An inflated rubber finger swells like a balloon unless something makes it curl. This part does that, cast into the finger. Datum: centre of the root face, z to the tip, palm at +y.
- Finger: a D, 18 × 18 mm, round back R9. Air to 220 kPa, up to z 51.
- It must curl 120° toward the palm, and the palm side must keep its length.
- Rigid socket up to z 12; the back is bonded to it.
- A solid fingertip starts at z 59, and its spigot fills the sleeve's last 4 mm.
- Sensor legs, 3 × 3 mm, run inside at (±4.3, -4.3) and (±6, 0.3), and outside at (±6.9, 6.9). Up to z 8.5 they are about 4 mm wide.
- Ten a year, with little handwork.

Winding thread would hold the swelling too, but takes handwork on every finger. I slit 0.3 mm nylon fabric by laser, set it hot on a mandrel and heat-seal the lap.

Thirteen slits, 0.6 mm wide at 3 mm pitch, run from z 16, clear of the socket, to z 52. Each band between them pulls 0.22 × 8.7 × 3 = 5.7 N and laps 6 mm over an unslit strip, on 14 mm² of seal. The strip keeps the palm side's length and carries 44 N on 1.8 mm², or 24 MPa. The slits run out through the lap's outer layer, so the blank can be rolled.

The section follows the back at R9, then slants in to the strip at y 6.6, which leaves the palm corners to the outer sensor legs. Below z 9 only the back and the strip run on, because the widened sensor ends would cut into the sides.

The part in build123d (millimetres):

```python
"""Short nylon sleeve."""

import functools
import math
from build123d import *

DIGIT_D = 18
DIGIT_R = DIGIT_D / 2
LENGTH = {"short": 72, "medium": 82, "long": 92}  # root face to tip
TIP_H = 13  # the solid fingertip, which doesn't inflate
FABRIC_T = 0.3
SLEEVE_SIDE, SLEEVE_CORNER_R, STRIP_Y = 1.3, 1.5, 6.6  # a flat strip and two slants in place of one arc, so that the lap lies flat
LAP_W = 6  # the unslit strip; each band laps over all of it and is heat-sealed on it: 5.7 N on 14 mm2 at the limit pressure
SLIT_W, SLIT_PITCH = 0.6, 3
SLIT_Z, SLIT_END = 16, 20  # from the root, from the tip
CUFF_Z = 9  # below its closed cuff the sleeve's back and strip run on to the root face, past the guides' widened ends


def sleeve_half(inset, y):
    """The right half of what the sleeve encloses, at an inset from its outer face and with its strip at y."""
    r, slant = DIGIT_R - inset, DIGIT_R + SLEEVE_SIDE - inset * math.sqrt(2)
    with BuildSketch() as half:
        with BuildLine():
            CenterArc((0, 0), r, -90, 90)
            FilletPolyline((r, 0), (r, slant - r), (slant - y, y), (0, y), radius=SLEEVE_CORNER_R - inset)
            Line((0, y), (0, -r))
        make_face()
    return half.sketch


def sleeve_outline(inset):
    """The sleeve's outside (inset 0) or its room (inset FABRIC_T). The right side laps over the left one."""
    with BuildSketch() as outline:
        add(sleeve_half(inset, STRIP_Y - FABRIC_T - inset))
        mirror(about=Plane.YZ, mode=Mode.REPLACE)
        add(sleeve_half(inset, STRIP_Y - inset))
        with Locations((0, STRIP_Y - FABRIC_T)):
            Rectangle(LAP_W, 2 * FABRIC_T, mode=Mode.SUBTRACT if inset else Mode.ADD)
    return outline.sketch


def slit_heights(size):
    return list(range(SLIT_Z, LENGTH[size] - SLIT_END + 1, SLIT_PITCH))


@functools.cache
def sleeve(size):
    """One piece of cloth. Each band leaves the strip on the left, runs round the finger, and laps back over the strip from the right."""
    with BuildPart() as part:
        with BuildSketch():
            add(sleeve_outline(0))
            add(sleeve_outline(FABRIC_T), mode=Mode.SUBTRACT)
        extrude(amount=LENGTH[size] - TIP_H)
        with BuildSketch(*[Plane.XY.offset(z) for z in slit_heights(size)]):
            Circle(DIGIT_D)
            Rectangle(LAP_W, STRIP_Y - FABRIC_T, align=(Align.CENTER, Align.MIN), mode=Mode.SUBTRACT)
        extrude(amount=SLIT_W / 2, both=True, mode=Mode.SUBTRACT)
        with BuildSketch():
            Rectangle(2 * DIGIT_D, DIGIT_R, align=(Align.CENTER, Align.MIN))
            Rectangle(LAP_W, DIGIT_R, align=(Align.CENTER, Align.MIN), mode=Mode.SUBTRACT)
        extrude(amount=CUFF_Z, mode=Mode.SUBTRACT)
    return part.part


result = sleeve('short')
```
